A motor tiller has a small front wheel on a fork that swings down for transport and up for digging. The fork has two identical side plates; design that plate. Datum: the fork's pivot, with x forward and y up, in the middle position.
- Pivot and wheel axle are shoulder screws, 10 mm in diameter with a 50 mm shoulder, each passing through both plates. The axle is at (157, -127) mm.
- The plates stand 41.6 mm apart, on either side of a 40 mm square beam.
- An 8 mm pin through the beam, 40 mm ahead of the pivot, locks the fork in the middle and 40° up and down.
- A 12 mm round tie joins the plates at (0, -34) mm.
- Load on the wheel: 450 N upward, shared by both plates.
- Mud and rain.
- 8,000 a year.

Two 4 mm plates and the gap make 49.6 mm, so the 50 mm shoulders leave 0.4 mm of play and the screws can be tightened without pinching the fork. That settles the thickness.

Three 8.5 mm lock holes lie on a 40 mm radius at -40, 0 and 40 degrees. The worst lever is the full 202 mm from pivot to axle: 450 N x 0.202 m / 0.04 m = 2.3 kN on the lock pin, or 1.15 kN per plate. On 8 x 4 mm that is 36 MPa, so mild steel S235 is enough, and it welds well to the tie.

The outline is a band laid round the holes, with radii of 13 to 16 mm, so every hole keeps a full rim and there are no sharp corners. The pivot and axle holes are 10.2 mm and the tie's hole 12.2 mm. The plate is flat and symmetrical through its thickness, so one laser-cut part serves both sides. It is powder-coated after welding.

CAD program (CadQuery, mm):

```python
"""Fork plate."""

import math
import cadquery as cq


def polar(centre, radius, angle):
    a = math.radians(angle)
    return cq.Vector(centre) + cq.Vector(radius * math.cos(a), radius * math.sin(a))


def heading(a, b):
    return math.degrees(math.atan2((b - a).y, (b - a).x))


pin_hole = 8.5
crank_at = cq.Vector(165, 295)
crank_height = 106
deck = crank_at.y - crank_height
frame_t = 4
beam_size = 40
fork_at, wheel_at = cq.Vector(288, deck - frame_t - beam_size / 2), cq.Vector(445, 38)
fork_swing = 40
fork_hole = 10.2
lock_r = 40
tie_d = 12
tie_at = fork_at - cq.Vector(0, (beam_size + tie_d) / 2 / math.cos(math.radians(fork_swing)))


def wrap(circles):
    """The outline of a string laid anticlockwise round circles (centre, radius)."""
    rings = [(cq.Vector(c), r) for c, r in circles]
    pairs = list(zip(rings, rings[1:] + rings[:1]))
    ways = [heading(a, b) - math.degrees(math.acos((ra - rb) / (b - a).Length)) for (a, ra), (b, rb) in pairs]
    start = polar(*rings[0], ways[0])
    outline = cq.Workplane("XY").moveTo(start.x, start.y)
    for (_, (b, rb)), way, onward in zip(pairs, ways, ways[1:] + ways[:1]):
        touch = polar(b, rb, way)
        arc = (onward - way) % 360
        outline = outline.lineTo(touch.x, touch.y).threePointArc(
            polar(b, rb, way + arc / 2), polar(b, rb, way + arc)
        )
    return outline.close()


locks = [polar((0, 0), lock_r, k * fork_swing) for k in (-1, 0, 1)]
outline = wrap([((0, 0), 16), (tie_at - fork_at, 15), (wheel_at - fork_at, 16), ((100, -14), 14), (locks[-1], 13)])

result = (
    outline.extrude(frame_t)
    .faces(">Z")
    .workplane(origin=(0, 0, 0))
    .pushPoints([(0, 0), wheel_at - fork_at])
    .hole(fork_hole)
    .pushPoints(locks)
    .hole(pin_hole)
    .pushPoints([tie_at - fork_at])
    .hole(tie_d + 0.2)
)
```
